Anyone must be able to stop a robotic mower by pressing this red control on its rear deck; 20,000 a year, in sun and rain. Taking a pivot axis across the mower as datum, saddles with 4.3 mm slots stand on both sides of planes 30 mm left and right of the middle, 4.6 mm apart; the slots are open at the top, and ribs under the deck, 2.2 mm above the axis, keep the stubs in them; the deck's opening runs from about 19 to 71 mm behind and is up to 108 mm wide, with the deck's underside 3.1 mm up at its rear edge and a carrier plate 7 mm below the axis. Two springs of 7 mm outside diameter press up at 59 mm behind, 28 mm either side, and two switch plungers at 36 mm behind stand 6.5 mm up, trip at 5.7 ± 0.3 mm and bottom at 3.2 mm. About 8 N in the middle should trip them.

A cap guided straight down could jam when pressed at a corner, so this one rocks. Two arms, 60 mm apart, reach forward under the deck to 4 mm stubs in the saddles, and keep it level from side to side.

Lips behind the cap rest under the deck and land on the carrier after 5.3°. A cross rib works both switches. It starts 6.9 mm above the axis, 0.4 mm clear of the plungers, and comes down 36 × sin 5.3° = 3.3 mm. That is 2.1 mm past the switching point and 0.4 mm short of the plungers' bottom, so a hard blow lands on the lips and not on the switches.

Red ASA keeps its colour in the sun. The top is about 2.5 mm thick, slightly dished for the hand, with pegs below for the springs. The mould parts at the cap's foot, through the middle of the stubs, so no slides are needed.

CAD program (build123d, mm):

```python
"""Stop cap, in the mower's frame: x is forward, y is left, z is up, and the pivot axis lies at x = -19, z = 238."""

import math
from build123d import *

WALL = 2.5  # covers
DRAFT = 1
FINE_DRAFT = 0.6  # bosses, ribs and deep walls
DECK_ARC = [(-172, 232), (-70, 246), (14, 253.5)]  # the stop deck, from the side
STOP_PLAN = [(-39, 46.5), (-73, 52.5), (-89, 44.5)]
STOP_TOP, STOP_FOOT = 252.5, 238
STOP_PIVOT_X, STOP_STUB_D, STOP_LIP_X = -19, 4, -94.5
STOP_ARM_Y, STOP_ARM_T, STOP_ARM_H, SADDLE_T = 30, 4, 7.5, 3.6  # two arms reach forward under the deck to the pivot
STOP_SWITCH_X = -55
STOP_SWITCH_Z = 235.3
STOP_SPRING = (-78, 28)
STOP_RIB_Z = 9.6  # the cap's rib at rest; pressed home, it comes down to 6.3, 2.1 past the switching point


def slope(degrees):
    return math.tan(math.radians(degrees))


def both(half):
    """A whole outline from its left half."""
    return [*half, *[(x, -y) for x, y in reversed(half) if y]]


def pairs(spots):
    """Each spot on the left, then on the right."""
    return [(x, side * y, *rest) for x, y, *rest in spots for side in (1, -1)]


def oblong(x, y, length, width):
    return [(x + i * length / 2, y + j * width / 2) for i, j in ((-1, -1), (1, -1), (1, 1), (-1, 1))]


def corners(points):
    """For each corner: its point, the ways to its neighbours, and 1 if it is convex, else -1."""
    spots = [Vector(*p) for p in points]
    turn = sum(a.cross(b).Z for a, b in zip(spots, spots[1:] + spots[:1]))
    for before, p, after in zip(spots[-1:] + spots, spots, spots[1:] + spots[:1]):
        a, b = (before - p).normalized(), (after - p).normalized()
        yield p, a, b, math.copysign(1, b.cross(a).Z * turn)


def inset(points, by):
    moved = [p + (a + b) * (by * way / abs(a.cross(b).Z)) for p, a, b, way in corners(points)]
    return [(p.X, p.Y) for p in moved]


def rounded(points, r, z, by=0):
    """A closed outline at height z with corner radius r (one, or one a corner), set in by `by`."""
    radii = r if isinstance(r, list) else [r] * len(points)
    ends, edges = [], []
    for (p, a, b, way), radius in zip(corners(inset(points, by)), radii):
        p, half = p + Vector(0, 0, z), math.radians(a.get_angle(b)) / 2
        radius = radius and max(radius - way * by, 0.3)
        run = radius / math.tan(half)
        ends.append((p + a * run, p + (a + b).normalized() * (radius / math.sin(half) - radius), p + b * run))
    for (start, middle, end), following in zip(ends, ends[1:] + ends[:1]):
        if (end - start).length > 1e-6:
            edges.append(Edge.make_three_point_arc(start, middle, end))
        edges.append(Edge.make_line(end, following[0]))
    return Wire(edges)


def drafted(points, r, z0, z1, draft=DRAFT, by=0):
    """The outline, set in by `by` at z0, narrowing toward z1 (widening, if the draft is negative)."""
    return Solid.make_loft([rounded(points, r, z0, by), rounded(points, r, z1, by + abs(z1 - z0) * slope(draft))], ruled=True)


def cone(x, y, z0, z1, d, draft=FINE_DRAFT):
    """A boss or hole of diameter d at z0, widening toward z1 (narrowing, if the draft is negative)."""
    plane = Plane((x, y, z0), x_dir=(1, 0, 0), z_dir=(0, 0, z1 - z0))
    if not draft:
        return Solid.make_cylinder(d / 2, abs(z1 - z0), plane)
    return Solid.make_cone(d / 2, d / 2 + abs(z1 - z0) * slope(draft), abs(z1 - z0), plane)


def rib(start, end, z0, z1, t=1.6):
    """A drafted rib between two points in plan, t thick at its root z0."""
    a, b = Vector(*start), Vector(*end)
    side = (b - a).normalized().cross(Vector(0, 0, t / 2))
    return drafted([(p.X, p.Y) for p in (a + side, b + side, b - side, a - side)], 0, z0, z1, FINE_DRAFT)


STOP_CEILING = STOP_TOP - WALL - 0.4


def deck_z(x):
    arc = Edge.make_three_point_arc(*[(a, 0, z) for a, z in DECK_ARC])
    return arc.arc_center.Z + math.sqrt(arc.radius ** 2 - (x - arc.arc_center.X) ** 2)


outline, front_x, rear_x = both(STOP_PLAN), STOP_PLAN[0][0], STOP_PLAN[-1][0]
with BuildPart() as cap:
    add(Solid.make_loft([rounded(outline, 5, STOP_FOOT, -0.5), rounded(outline, 5, STOP_TOP - 1.8, 0.6), rounded(outline, 5, STOP_TOP, 4)], ruled=True))
    add(drafted(outline, 8, STOP_TOP - 0.4, STOP_TOP + 1, -30, 6), mode=Mode.SUBTRACT)
    add(drafted(outline, 5, STOP_FOOT - 1, STOP_CEILING, 4, WALL - 0.6), mode=Mode.SUBTRACT)
    # Arms with their stubs, lips that stop it under the deck, spring pegs and the rib that works the switches
    for _, y in pairs([(0, STOP_ARM_Y)]):
        add(rib((front_x - 1, y), (STOP_PIVOT_X + 3, y), STOP_FOOT, STOP_FOOT + STOP_ARM_H, STOP_ARM_T))
        add(rib((front_x - 1, y), (STOP_SWITCH_X - 8, y), STOP_CEILING + 0.5, STOP_FOOT + 0.5, 2.2))
        with BuildSketch(Plane.XZ.offset(-y)):
            with Locations((STOP_PIVOT_X, STOP_FOOT)):
                Circle(STOP_STUB_D / 2)
        extrude(amount=STOP_ARM_T / 2 + SADDLE_T + 0.3, both=True)
    for x, y in pairs([STOP_SPRING]):
        add(drafted(oblong((STOP_LIP_X + rear_x + 1) / 2, y, rear_x + 1 - STOP_LIP_X, 12), 0, STOP_FOOT, deck_z(STOP_LIP_X) - WALL))
        add(cone(x, y, STOP_CEILING - 4, STOP_CEILING + 1, 4, 3))
    add(rib((STOP_SWITCH_X + 0.25, -STOP_ARM_Y), (STOP_SWITCH_X + 0.25, STOP_ARM_Y), STOP_CEILING + 1, STOP_SWITCH_Z + STOP_RIB_Z, 2.2))

result = cap.part
```
